The lower of two coaxial knobs under a microscope's stage moves the slide left and right. Its pinion sits up inside the stage plate, and this part links the two. Heights count from the plate's underside.

- It runs in a fixed brass tube with a 5 mm bore, from -105.4 to +10.6 mm.
- Pinion: 20 teeth, module 0.5, 4 mm bore, 3 mm long. It rests on the tube's upper end. The plate's roof is at 14 mm.
- Knob: top face at -106 mm, bore reamed to suit between 4.2 and 5 mm, 12.5 mm deep. A 15 N wave washer between tube and knob must keep its 0.6 mm height.
- The pinion is fitted first, and the assembly drops in from above.
- Torque 15 N mm; 2.5 turns for the 80 mm travel. Wind-up should stay under 5 µm at the teeth.
- Ethanol and immersion oil.
- 3,000 a year.

Stiffness in twist decides how directly the slide follows the fingers. At 4.9 mm diameter, over the 116.6 mm between knob and pinion, 15 N mm winds the axle up by 15 x 116.6 / (77,000 x 56.6) = 0.0004 rad. At the pinion's 5 mm radius that is 2 µm.

The same 4.9 mm leaves 0.1 mm in the tube's bore. Bar isn't stocked in that size, but 5 mm bar, centreless ground to 4.9 mm, needs turning only at its ends.

The top 3 mm is 4.03 mm across, pressed into the pinion, and the step below it lies level with the tube's end. The lower 12 mm is 4.5 mm across and is pressed into the knob once it has passed down the tube. Its step at -106 mm stops the knob there and so sets the washer's 0.6 mm. The washer then pulls the pinion down onto the tube, which removes end play.

Stainless 303 turns easily and doesn't rust where ethanol and oil creep in.

The model, in OpenSCAD:

```openscad
// X axle.

$fn = 96;

PRESS = 0.03;  // metal in metal
X_KNOB_TOP = -106;

bottom = X_KNOB_TOP - 12;
shoulder = 10.6;
top = 13.6;

knob_r = 4.5 / 2;
axle_r = 4.9 / 2;
press_r = (4 + PRESS) / 2;

// broken outer corners
edge = 0.3;
knob_edge = 0.07;
shoulder_edge = 0.15;

rotate_extrude()
    polygon([
        [0, bottom],
        [knob_r - edge, bottom],
        [knob_r, bottom + edge],
        [knob_r, X_KNOB_TOP],
        [axle_r - knob_edge, X_KNOB_TOP],
        [axle_r, X_KNOB_TOP + knob_edge],
        [axle_r, shoulder - shoulder_edge],
        [axle_r - shoulder_edge, shoulder],
        [press_r, shoulder],
        [press_r, top - edge],
        [press_r - edge, top],
        [0, top]
    ]);
```
